A servo motor's housing gets hot enough to hurt a hand, and a warning sign must say so for the motor's whole life. The sign goes on a painted aluminium side, on a flat strip 29.5 mm wide and 161.5 mm long between two grooves, and has to survive wash-down and wiping; 12,000 a year.

People read a yellow triangle as a warning before they read any print, so the label is an equilateral triangle with 18 mm sides, measured to the sharp corners. Rounded, it is 14.4 mm high and leaves about 7.5 mm to the groove on either side, so it can be placed by hand without bridging an edge where water would creep under.

It is self-adhesive PET film 0.2 mm thick, which stands water and wiping better than paper. A steel-rule die cuts the outline from the strip. The corners have a 1.2 mm radius, because a sharp tip is where a label starts to peel.

A bare yellow triangle wouldn't say that the housing is hot; nor would the exclamation mark of the general warning sign alone. So the label is printed in black on yellow with the hot-surface sign, ISO 7010 W017, scaled to the 18 mm sides. The print lies under a clear top film, so that wiping can't wear it off; both films and the adhesive together make up the 0.2 mm. The die is set to the print, to keep the sign's black border even along the three edges. The print adds no shape, so the program draws the outline only, and the sign goes to the printer as artwork.

The part in CadQuery (millimetres):

```python
"""Warning label."""

import math
import cadquery as cq

LABEL_T = 0.2  # with the clear top film over the print, and the adhesive
LABEL_R = 1.2
WARNING_SIDE = 18  # the printed sign, ISO 7010 W017 in black on yellow, is scaled to it

result = (
    cq.Workplane("XY")
    .transformed(rotate=(0, 0, 90))
    .polygon(3, 2 * WARNING_SIDE / math.sqrt(3))
    .extrude(LABEL_T)
    .edges("|Z")
    .fillet(LABEL_R)
)
```
